This cover closes the snap mechanism of a 630 A transfer switch and carries its removable 3.3 kg drive. We build 8,000 a year, for indoor cabinets, beside live switch decks.

Datum: main shaft axis and the drive's mounting face; x right, y up, depths backward. The centre frame's rim is at depth 90, reaching x 47 and y ±50, with walls 4 thick. Left of x -24.5 the front deck fills everything behind depth 20.5; it can take screws at (-31, ±26). Screws also come from behind at (37, ±12), through a steel plate whose face is at depth 114.5.

The drive brings M5 screws at (±30, ±43), entering 13 mm; a spigot 28 across; 6 mm pegs, 3 long, at (0, ±38); and a shaft end reaching depth 7. Its motor can stall at 32 N m. Fitters will take it off and refit it. The 13.94 mm main shaft passes through.

Leave the top open from x -3 to 27.5, between the rim and depth 69, for auxiliary switches. Under this opening a finger guard, a drum of radius 43 round the main shaft, keeps hands off the crank. It ends at depth 66, and the cover must bar the way past that end.

The drive must line up with the main shaft every time it is refitted, so one boss does both jobs: a 14.2 hole fits round the shaft, and a 28.2 recess in the same boss takes the drive's spigot. The recess is 8.5 deep, which clears the drive's shaft end by 1.5.

Stall torque goes into two peg holes 76 apart: 32/0.076 = 420 N each, or 420/(6 x 2.5) = 28 MPa on the wall, not counting the pegs' tips. The M5 screws go into brass inserts, because threads in the moulding would wear with repeated removal.

The cover is a tub with 4 mm walls. Two columns run back to the steel plate and are screwed through it. A flange on the left rests on the front deck, so the drive is also held close to its mounting face. Tabs on the ribs locate the cover inside the frame's rim. Two more ribs, under the top wall at x 11 and 21, stop 0.5 short of the finger guard's end, so that no finger gets past it to the crank.

BMC is stiff, resists tracking beside the live decks and does not creep under the screws as a nylon would. It is compression moulded, open at the rim; the top opening runs out to that rim and the underside of the flange faces the same way, so the mould needs no slides for them.

The part in FreeCAD (millimetres):

```python
"""Mechanism cover. Origin on the main shaft, in the face that carries the drive."""

import math
import FreeCAD as App
import Part
from FreeCAD import Vector

DRAFT = 0.5
PLAY = 0.2  # round moulded and stamped pieces
SIDES = (1, -1)
LARGE_PILOT, LARGE_CLEAR = 4.4, 5.3  # holes in BMC for 4.8 thread-cutting screws: with its draft the pilot is 4.3 half way down the thread
DECK_OFFSET = 68.5  # from the plane between the decks
DECK_RIGHT = 112.5
DECK_BACK = -37.5
DECK_FACE = 32
DECK_WALL, DECK_SKIN = 4, 3
SHAFT_X = 137
FRAME_HALF = DECK_OFFSET + DECK_BACK
CASE_RIGHT, CASE_TOP, CASE_FRONT = 47, 50, 121
HATCH = (-3, 27.5, -3, 52)  # opening for auxiliary switches: x, and z from the plane between the decks, 121 behind the drive's face
GUARD_FRONT, GUARD_RIBS = HATCH[3] + 3, ((11, 40), (21, 35))  # the finger guard's front end, from the same plane, and the ribs that bar the way past it: x and lower edge
PLATE_THICK = 3
REAR_PLATE_Z = 3.5
CASE_SCREWS = [(37, s * 12) for s in SIDES]
INSERT, INSERT_LONG, INSERT_BOSS = 6.9, 9.5, 16  # brass inserts M5 for the drive
TORQUE_PEGS, TORQUE_PEG = [(0, s * 38) for s in SIDES], 6  # on the drive's back; they take its reaction
CASE_RIBS = (-14, 32)
FLANGE_SCREWS = [(-31, s * 26) for s in SIDES]
FLANGE_BACK, FLANGE_LEFT, FLANGE_SEAT = DECK_OFFSET + DECK_FACE, -39, 108
FRONT_JOURNAL = 14
SQUARE_START = CASE_FRONT - 8
DRIVE_SCREWS = [(sx * 30, sy * 43) for sx in SIDES for sy in SIDES]
DRIVE_SPIGOT = 28


def oblong(x0, x1, y0, y1, z, radius=0):
    if not radius:
        return Part.makePolygon([Vector(x0, y0, z), Vector(x1, y0, z), Vector(x1, y1, z), Vector(x0, y1, z), Vector(x0, y0, z)])
    r, up = radius, Vector(0, 0, 1)
    return Part.Wire([
        Part.makeLine(Vector(x0 + r, y0, z), Vector(x1 - r, y0, z)),
        Part.makeCircle(r, Vector(x1 - r, y0 + r, z), up, 270, 360),
        Part.makeLine(Vector(x1, y0 + r, z), Vector(x1, y1 - r, z)),
        Part.makeCircle(r, Vector(x1 - r, y1 - r, z), up, 0, 90),
        Part.makeLine(Vector(x1 - r, y1, z), Vector(x0 + r, y1, z)),
        Part.makeCircle(r, Vector(x0 + r, y1 - r, z), up, 90, 180),
        Part.makeLine(Vector(x0, y1 - r, z), Vector(x0, y0 + r, z)),
        Part.makeCircle(r, Vector(x0 + r, y0 + r, z), up, 180, 270),
    ])


def block(x0, x1, y0, y1, start, end, radius=0, draft=DRAFT, blend=0):
    """Tapers from start to end; blend rounds the edges at the end."""
    x0, x1 = sorted((x0, x1))
    y0, y1 = sorted((y0, y1))
    inset = abs(end - start) * math.tan(math.radians(draft))
    base = oblong(x0, x1, y0, y1, start, radius)
    tip = oblong(x0 + inset, x1 - inset, y0 + inset, y1 - inset, end, radius - inset if radius else 0)
    solid = Part.makeLoft([base, tip], True, True)
    if blend:
        solid = solid.makeFillet(blend, [e for e in solid.Edges if abs(e.CenterOfMass.z - end) < 1e-3])
    return solid


def posts(places, diameter, start, end, draft=DRAFT):
    """Round posts, or the tools for round holes, that taper from start to end."""
    long = abs(end - start)
    tip = diameter / 2 - long * math.tan(math.radians(draft))
    along = Vector(0, 0, 1 if end > start else -1)
    return [Part.makeCone(diameter / 2, tip, long, Vector(x, y, start), along) for x, y in places]


AXIS = [(0, 0)]


def hatch_plan(end, y):
    """One half of the opening for auxiliary switches, in z and x, from the case's seam to an end."""
    mouth = FRAME_HALF + math.copysign(1, FRAME_HALF - end)
    corners = [(mouth, HATCH[0] - 0.3), (end, HATCH[0]), (end, HATCH[1]), (mouth, HATCH[1] + 0.3)]
    points = [Vector(x, y, z - CASE_FRONT) for z, x in corners]
    return Part.Face(Part.makePolygon(points + points[:1]))


def flange_recess():
    """Leaves the mechanism cover a flange on the front deck."""
    return block(2 * FLANGE_LEFT, DECK_RIGHT - SHAFT_X + PLAY + 0.6, -CASE_TOP - 5, CASE_TOP + 5, FRAME_HALF - CASE_FRONT, FLANGE_BACK - CASE_FRONT)


left, rim, flange = DECK_RIGHT - SHAFT_X + PLAY, FRAME_HALF - CASE_FRONT, FLANGE_BACK - CASE_FRONT
plate = REAR_PLATE_Z + PLATE_THICK - CASE_FRONT

cover = block(FLANGE_LEFT, CASE_RIGHT, -CASE_TOP, CASE_TOP, rim, 0, 2)
cover = cover.cut(flange_recess())
cover = cover.cut(block(left + DECK_WALL, CASE_RIGHT - DECK_WALL, DECK_WALL - CASE_TOP, CASE_TOP - DECK_WALL, rim, -DECK_WALL, 2, blend=1))

hatch = hatch_plan(HATCH[3], CASE_TOP - 6).extrude(Vector(0, 7, 0))
hatch = hatch.makeFillet(2, [
    e for e in hatch.Edges
    if abs(e.CenterOfMass.y - (CASE_TOP - 2.5)) < 0.1 and abs(e.CenterOfMass.z - (HATCH[3] - CASE_FRONT)) < 0.1
])
cover = cover.cut(hatch)

# Bosses
bosses = posts(CASE_SCREWS, 11, -DECK_WALL, plate)
for x, y in CASE_SCREWS:
    bosses.append(block(x, CASE_RIGHT - 2, y - 4, y + 4, -DECK_WALL, rim))
for s in SIDES:  # ribs that end in tabs inside the centre frame's rim
    for x in CASE_RIBS:
        bosses.append(block(x - 2, x + 2, s * (CASE_TOP - 8), s * (CASE_TOP - 2), -DECK_WALL, rim))
        bosses.append(block(x - 1.2, x + 1.2, s * (CASE_TOP - 7.2), s * (CASE_TOP - DECK_WALL - 0.15), rim, rim - 3, draft=5))
for x, edge in GUARD_RIBS:
    bosses.append(block(x - 1.7, x + 1.7, edge, CASE_TOP - 2, -DECK_WALL, GUARD_FRONT + 0.5 - CASE_FRONT))
for x, y in DRIVE_SCREWS[:2]:
    bosses.append(block(x - INSERT_BOSS / 2, x + INSERT_BOSS / 2, y - math.copysign(INSERT_BOSS / 2 + 1, y), math.copysign(CASE_TOP - 1.5, y), -DECK_WALL, -19, 3))
cover = cover.fuse(bosses).removeSplitter()

holes = posts(CASE_SCREWS, LARGE_PILOT, plate, plate + 18)
holes += posts(DRIVE_SCREWS, INSERT + 0.1, 0, -INSERT_LONG)
holes += posts(DRIVE_SCREWS, INSERT - 0.4, -INSERT_LONG, -16, 1)
holes += posts(FLANGE_SCREWS, 10.4, 0, FLANGE_SEAT - CASE_FRONT)
holes += posts(FLANGE_SCREWS, LARGE_CLEAR, FLANGE_SEAT - CASE_FRONT, flange)
holes.append(block(FLANGE_LEFT + 4, left, -17, 17, 0, flange + DECK_WALL, 2, blend=1))
cover = cover.cut(holes)

# One boss centres the cover on the main shaft and the drive on the cover
well = SQUARE_START - CASE_FRONT - 0.5
cover = cover.fuse(posts(AXIS, DRIVE_SPIGOT + 2 * DECK_SKIN, -DECK_WALL, well - DECK_WALL)).removeSplitter()
holes = posts(AXIS, DRIVE_SPIGOT + PLAY, 0, well)
holes += posts(AXIS, FRONT_JOURNAL + PLAY, well, well - DECK_WALL)
holes += posts(TORQUE_PEGS, TORQUE_PEG + 0.3, 0, -DECK_WALL)
cover = cover.cut(holes)

result = cover.removeSplitter()
Part.show(result)
```
